In a hand-posed toy robot this piece joins two outer strips or plates, whose inner faces stand 14.5 mm apart, to a third piece lying square to them. The outer pieces sit on M4 screws along one common axis; the third sits on an M4 screw that crosses that axis at right angles midway between them, and its face lies 6 mm from the axis. Inside, two hexagon heads 2.8 mm high may face each other on the common axis with a 7 mm wide nut passing between them, the worst load is 125 N mm about that axis, hands may be damp, and 390,000 are needed a year.

Two facing heads and the nut take 2 × 2.8 + 7 = 12.6 mm. A U in 0.75 mm sheet, 14.5 mm over its legs, leaves 13 mm inside, so the nut passes with 0.4 mm to spare.

The U is a 9.5 mm wide strip with a 4.2 mm hole in the base and one in each leg, 6 mm from the base's outer face. The inside bend radius is one thickness, and the bend ends 2.4 mm short of the hole's edge, so the hole stays round. The leg ends are round about their holes, leaving no corners for fingers.

The 125 N mm twists the base, half to each side: 3 × 62.5 / (5.3 × 0.75²) = 63 MPa in shear beside the hole, about half the 120 MPa or so at which mild steel DC01 yields in shear. At 390,000 a year it is pierced, notched, bent and parted in one progressive die, then tumbled and nickel plated against damp hands.

CAD program (FreeCAD, mm):

```python
"""Narrow bracket."""

import FreeCAD as App
import Part
from FreeCAD import Vector

HOLE = 4.2
T = 0.75  # every sheet piece, gauge
STRIP_W = 9.5
BEND_R = T
NARROW_W, NARROW_REACH = 14.5, 6


def rounded_block(width, bottom, top, radius):
    """A block across the strip, its two lower edges along y rounded."""
    block = Part.makeBox(width, STRIP_W, top - bottom, Vector(-width / 2, -STRIP_W / 2, bottom))
    edges = [e for e in block.Edges
             if abs(e.CenterOfMass.z - bottom) < 1e-6
             and abs(abs(e.CenterOfMass.x) - width / 2) < 1e-6]
    return block.makeFillet(radius, edges)


def round_end(x):
    """The half disc above a leg's hole, from x to x + T."""
    r = STRIP_W / 2
    start = Vector(x, -r, NARROW_REACH)
    top = Vector(x, 0, NARROW_REACH + r)
    end = Vector(x, r, NARROW_REACH)
    outline = Part.Wire([Part.Arc(start, top, end).toShape(),
                         Part.LineSegment(end, start).toShape()])
    return Part.Face(outline).extrude(Vector(T, 0, 0))


# The base lies on z = 0, the legs stand at both ends of x
outside = rounded_block(NARROW_W, 0, NARROW_REACH, BEND_R + T)
inside = rounded_block(NARROW_W - 2 * T, T, NARROW_REACH + STRIP_W, BEND_R)
strip = outside.cut(inside)
strip = strip.multiFuse([round_end(-NARROW_W / 2), round_end(NARROW_W / 2 - T)]).removeSplitter()

base_hole = Part.makeCylinder(HOLE / 2, 4 * T, Vector(0, 0, -2 * T))
leg_holes = Part.makeCylinder(HOLE / 2, NARROW_W + 4 * T,
                              Vector(-NARROW_W / 2 - 2 * T, 0, NARROW_REACH), Vector(1, 0, 0))

result = strip.cut(base_hole).cut(leg_holes)
Part.show(result)
```
